A round service opening in a robot's roof, above its electronics, needs a removable cover that keeps out dust and rain. It lies on a flat metal collar with a 200 mm bore and a 256 mm outside diameter, which offers four M5 threads at 90° on a 228 mm circle and carries a foam gasket 201 mm inside, 217 mm outside and 3 mm thick that should be squeezed by a third. Ten are needed a year, and the top must be smooth enough to wipe clean of contamination.

At ten a year a mould makes no sense, and a disc is quick to turn from plate. White acetal cuts cleanly and is used unpainted, so wiping can't wear a coating off.

The disc is 256 mm across, to match the collar, and 6 mm thick. A groove from 198 to 218 mm in its underside takes the gasket. It is 2 mm deep, so the 3 mm foam is squeezed by a third when the lid touches the collar. The groove sets the squeeze, however hard the screws are tightened, and 4 mm of lid remains above it, save beside the screws' four countersinks, where the wall thins to 2.1 mm.

The four M5 screws lie outside the gasket, so their holes can't leak into the opening. They are countersunk and end 0.4 mm below the surface. A 4 mm radius round the upper edge leaves nothing for a cloth to catch on.

CAD program (build123d, mm):

```python
"""Hatch lid. Over the electronics tray."""

from build123d import *

CLEAR = {3: 3.4, 4: 4.5, 5: 5.5, 6: 6.6, 8: 9, 10: 11}  # ISO 273 medium
SUNK, SINK = 2.24, 0.4  # ISO 10642: head diameter over thread, and how far the head lies under the surface
LEAD = 0.5
HATCH_D = 256
HATCH_PCD = 228
LID_T = 6
LID_GROOVE = (198, 218)  # for the hatch's gasket
GASKET_GAP = 2
UP, DOWN = (Align.CENTER, Align.CENTER, Align.MIN), (Align.CENTER, Align.CENTER, Align.MAX)


def outline(corners, plane=Plane.XY):
    """A sketch through (u, v) corners; a third number rounds that corner."""
    with BuildSketch(plane) as sketch:
        Polygon(*(c[:2] for c in corners), align=None)
        for u, v, r in (c for c in corners if len(c) > 2):
            fillet(sketch.vertices().sort_by_distance((u, v, 0))[0], r)
    return sketch.sketch


def half_section(*corners):
    """The section of a round piece through (diameter, z) corners; a third number chamfers the corner, or rounds it if negative."""
    points, out = [Vector(c[0] / 2, c[1]) for c in corners], []
    for k, (corner, p) in enumerate(zip(corners, points)):
        edge = corner[2] if len(corner) > 2 else 0
        if edge > 0:
            out += [tuple(p + (q - p).normalized() * edge)[:2] for q in (points[k - 1], points[(k + 1) % len(points)])]
        else:
            out.append((p.X, p.Y, -edge) if edge else (p.X, p.Y))
    return outline(out, Plane.XZ)


def ring_section(bore, outside, z0, z1, edge=0):
    return half_section((bore, z0), (outside, z0, edge), (outside, z1, edge), (bore, z1))


def circle_of(r, z, count, start=0, under=False):
    """Places on a bolt circle; their z points out of the face that is drilled."""
    return [Rot(0, 0, start + k * 360 / count) * Pos(r, 0, z) * Rot(180 * under, 0, 0) for k in range(count)]


def drilled(places, d, depth):
    with Locations(*(at * Pos(0, 0, -depth) for at in places)):
        Cylinder(d / 2, depth + LEAD, align=UP, mode=Mode.SUBTRACT)


def countersunk(places, m, depth):
    mouth = SUNK * m / 2 + SINK + LEAD
    drilled(places, CLEAR[m], depth)
    with Locations(*(at * Pos(0, 0, LEAD) for at in places)):
        Cone(CLEAR[m] / 2, mouth, mouth - CLEAR[m] / 2, align=DOWN, mode=Mode.SUBTRACT)


def lid_section():
    return half_section((0, 0), (HATCH_D, 0), (HATCH_D, LID_T, -4), (0, LID_T))


with BuildPart() as lid:
    revolve(lid_section(), Axis.Z)
    revolve(ring_section(*LID_GROOVE, 0, GASKET_GAP), Axis.Z, mode=Mode.SUBTRACT)
    countersunk(circle_of(HATCH_PCD / 2, LID_T, 4), 5, LID_T)

result = lid.part
```
